For a double-acting air cylinder: the piston that turns 10 bar into 1,963 N and holds its seal, guide, magnet and end stops. Sizes in mm.

- Barrel: bore 50. At full travel 12.8 is left between the cap spigots for the rim and whatever the stops stand proud; the stops give up to 0.9.
- Rear cap: recess 48 across, 5 deep, free for the piston's back. In its floor is a pocket 22.5 across, 5.5 deep, for the nut and the rod's end, which reaches 17.5 behind the rod's shoulder.
- Rod: 9.98 seat, shoulder 15.35 across. A nut with a 21.8 flange clamps 7 behind the shoulder with 17.5 kN, up to 23 at an end stop. An O-ring on the seat must slide in.
- Stops: one ring per face, 35 across, 4 thick, with a 35.8 bead 1.1 from its back.
- Seal 50×41×2.5; split guide band, bore 47, width 4; stretchable magnet ring 47×39×4.
- The rod's bush is in front; side load grows as band and bush come closer.
- 20,000 a year.

I turn it from 6061-T6 bar, with rim, seal groove, band seat and rod bore in one clamping so that they run true.

The rim is 10 mm long, which leaves 1.4 mm at each end for the stops, more than their 0.9 mm give. The seal goes in front and the band behind it, as far from the bush as the rim allows. The rim itself is 49.2 mm, so only band and seal touch the bore.

The magnet sits on a 43 mm hub, 5 mm long, that enters the rear cap's recess. It stretches from 39 to 43 mm over the hub's lip, about 10%.

Each face has a recess 2.6 mm deep, undercut to 36 mm at its floor, where the stop's bead snaps in. A counterbore sinks the nut's flange below the rear stop. Under the rod's shoulder, 23 kN on 95 mm² is 242 MPa, close to yield, so I test it. A lead-in at the bore protects the O-ring.

The model, in build123d:

```python
"""Piston. The rod's side lies on z = 0."""

import math
from build123d import *

LENGTH = 131
BORE = 50  # H8, honed
STROKE = 85
TRAVEL = STROKE + 0.2  # with the buffers' give at working pressure, keeps the stroke within +1/-0
EDGE = 0.3
LEAD_L, LEAD_ANGLE = 0.6, 30  # lead-in for the rod's O-ring
LEAD_SLOPE = math.tan(math.radians(LEAD_ANGLE))
LEAD = LEAD_L * LEAD_SLOPE
CAP_T = 14.5
SPIGOT_L = 2
NUT_ROOM_D = 22.5
BARREL_L = LENGTH - 2 * CAP_T
PISTON_D = 49.2
RIM_L = 10
HUB_D, HUB_L = 43, 5  # carries the magnet, and enters the rear cap
PISTON_L = RIM_L + HUB_L
LAND = 0.95
SEAL_ID = 41
SEAL_GROOVE_W = 3
BAND_ID = 47
BAND_GROOVE_W = 4.15
MAGNET_ID = 39
MAGNET_GROOVE_W = 4.15
SEAL_AT = LAND + SEAL_GROOVE_W / 2
BAND_AT = 2 * LAND + SEAL_GROOVE_W + BAND_GROOVE_W / 2
MAGNET_AT = RIM_L + MAGNET_GROOVE_W / 2
BUFFER_OD = 35
BUFFER_T = 4
BUFFER_PROUD = (BARREL_L - 2 * SPIGOT_L - RIM_L - TRAVEL) / 2
RECESS = BUFFER_T - BUFFER_PROUD
UNDERCUT_D, UNDERCUT_W = BUFFER_OD + 1, 1.3
WEB = 7  # clamped between the rod's shoulder and the nut
STUB_D = 10
ON_BASE = (Align.CENTER, Align.CENTER, Align.MIN)


def half_section(*points, plane=Plane.XZ):
    """The closed outline through (radius, height) points that a round feature is revolved from."""
    with BuildSketch(plane) as section:
        with BuildLine():
            Polyline(*points, close=True)
        make_face()
    return section.sketch


with BuildPart() as piston:
    Cylinder(PISTON_D / 2, RIM_L, align=ON_BASE)
    chamfer(piston.edges().filter_by(GeomType.CIRCLE), EDGE)
    Cylinder(HUB_D / 2, PISTON_L, align=ON_BASE)
    chamfer(piston.edges().sort_by(Axis.Z)[-1], EDGE)
    # Grooves for the seal, the guide band and the magnet, side by side
    with BuildSketch(Plane.XZ):
        for d, at, w in ((SEAL_ID, SEAL_AT, SEAL_GROOVE_W), (BAND_ID, BAND_AT, BAND_GROOVE_W), (MAGNET_ID, MAGNET_AT, MAGNET_GROOVE_W)):
            with Locations((d / 2, at)):
                Rectangle(BORE - d, w, align=(Align.MIN, Align.CENTER))
    revolve(axis=Axis.Z, mode=Mode.SUBTRACT)
    # An undercut recess for a buffer in each face
    recess = half_section((0, 0), (BUFFER_OD / 2 + EDGE, 0), (BUFFER_OD / 2, EDGE), (BUFFER_OD / 2, RECESS - UNDERCUT_W),
                          (UNDERCUT_D / 2, RECESS - UNDERCUT_W), (UNDERCUT_D / 2, RECESS), (0, RECESS))
    revolve(recess, Axis.Z, mode=Mode.SUBTRACT)
    revolve(recess.mirror(Plane.XY.offset(PISTON_L / 2)), Axis.Z, mode=Mode.SUBTRACT)
    # Rod seat with a lead-in for the O-ring, and a counterbore that sinks the nut's flange below the buffer
    nut_seat, floor = RECESS + WEB, PISTON_L - RECESS
    revolve(half_section((0, RECESS), (STUB_D / 2 + LEAD, RECESS), (STUB_D / 2, RECESS + LEAD_L), (STUB_D / 2, nut_seat), (NUT_ROOM_D / 2, nut_seat),
                         (NUT_ROOM_D / 2, floor - EDGE), (NUT_ROOM_D / 2 + EDGE, floor), (0, floor)), Axis.Z, mode=Mode.SUBTRACT)

result = piston.part
```
